The top of a revolving gripper head needs a plate that closes its hub, carries twelve sensor sockets and holds their circuit board. Taking the hub's rim as zero height, the hub is 97 mm outside and 82 mm inside, with two M3 threads at radius 45 (30 and 210°); the sockets screw in from above with M10 × 0.75 threads 8 mm long and 13 mm hexagons, at radii 17.5 and 34.5 every 60° from 0°, and must not rise more than 12 mm above the rim, their 6 mm shells included. The board, 79 mm across, hangs on three M3 screws at radius 26 from 30°, with its upper face 7 mm below the rim on 3 mm spacers. Crews push plugs in by hand, indoors at IP40, and 150 plates a year are wanted.

The sockets' 8 mm threads set the thickness: 9 mm takes them whole. Only 5 mm of it stands above the rim, and with the 6 mm shells that makes 11. The other 4 mm drop into the hub as a spigot of 81.9 mm, which centres the plate and closes the joint.

It is 6061-T6, turned, then drilled and tapped. All twelve socket threads go straight through, which is the simplest tapping. The hexagons' corners are 15 mm apart and the nearest sockets 17 mm, so each can be tightened alone.

The board's three threads are blind, 6.2 mm deep from below, so they add no openings in the top.

The rim has a bevel of only 0.3 mm, for the sake of the two countersinks at radius 45, which reach almost to the plate's edge. A 4.3 mm bevel would be 2.5 mm deep at the outer edge of the screw holes and the countersink only 1.8, so the seat would be gone there, and the heads' edges would stand up to 4 mm proud of the bevel, where hands reach for the plugs. The 0.3 mm bevel leaves the seats all but whole, and the heads' edges less than 0.1 mm proud of it. The two screws hold plate, sockets and board, and take the pull when a plug is drawn out, while plugging forces press the plate onto the hub.

CAD program (OpenSCAD, mm):

```openscad
// Socket plate. The hub's rim, zero height in the brief, lies at z = 210.5 (HUB_TOP).

$fn = 96;
eps = 0.01;

PITCH = 0.5;  // M3, ISO 261
SUNK_HEAD = 2.24;  // ISO 10642: head over thread diameter
SUNK_BY = 0.1;  // countersunk heads lie this far below the face
DRILL_POINT = 140;
EDGE = 0.3;  // broken edge

function sunk(d) = SUNK_HEAD * d + 2 * SUNK_BY;

HUB_R = 48.5;
HUB_TOP = 210.5;
PLATE_TOP = 215.5;
PLATE_CIRCLE = [45, 2, 30];  // radius, count, first angle
HUB_ROOM_R = 41;
PLATE_BEVEL = 0.3;  // a larger bevel would cut away the plate screws' seats
SOCKET_RADII = [17.5, 34.5];
PLATE_FOOT = 206.5;
JUNCTION_CIRCLE = [26, 3, 30];
SHELL_THREAD = 10;

// The spots of a bolt circle (radius, count, first angle)
module circle_of(pattern, z) {
    for (k = [0 : pattern[1] - 1])
        rotate([0, 0, pattern[2] + k * 360 / pattern[1]])
            translate([pattern[0], 0, z])
                children();
}

module plate() {
    foot_r = HUB_ROOM_R - 0.05;
    rotate_extrude($fn = 288)
        polygon([
            [0, PLATE_FOOT],
            [foot_r - EDGE, PLATE_FOOT],
            [foot_r, PLATE_FOOT + EDGE],
            [foot_r, HUB_TOP],
            [HUB_R, HUB_TOP],
            [HUB_R, PLATE_TOP - PLATE_BEVEL],
            [HUB_R - PLATE_BEVEL, PLATE_TOP],
            [0, PLATE_TOP]
        ]);
}

// Countersunk through hole, down from z = 0
module screw_hole(d, depth, sink) {
    rotate_extrude()
        polygon([
            [0, -depth - eps],
            [d / 2, -depth - eps],
            [d / 2, -(sink - d) / 2],
            [sink / 2, 0],
            [sink / 2, eps],
            [0, eps]
        ]);
}

// Blind tapped hole, up from z = 0; d is the thread's major diameter
module tapped_hole(d, depth, thread) {
    core = d - PITCH;
    rotate_extrude()
        polygon([
            [0, -eps],
            [d / 2, -eps],
            [d / 2, thread],
            [core / 2, thread],
            [core / 2, depth],
            [0, depth + core / 2 / tan(DRILL_POINT / 2)]
        ]);
}

difference() {
    plate();

    // plate screws
    circle_of(PLATE_CIRCLE, PLATE_TOP)
        screw_hole(3.4, PLATE_TOP - HUB_TOP, sunk(3));

    // socket threads
    for (r = SOCKET_RADII)
        circle_of([r, 6, 0], PLATE_FOOT - eps)
            cylinder(d = SHELL_THREAD, h = PLATE_TOP - PLATE_FOOT + 2 * eps);

    // board threads
    circle_of(JUNCTION_CIRCLE, PLATE_FOOT)
        tapped_hole(3, 7.6, 6.2);
}
```
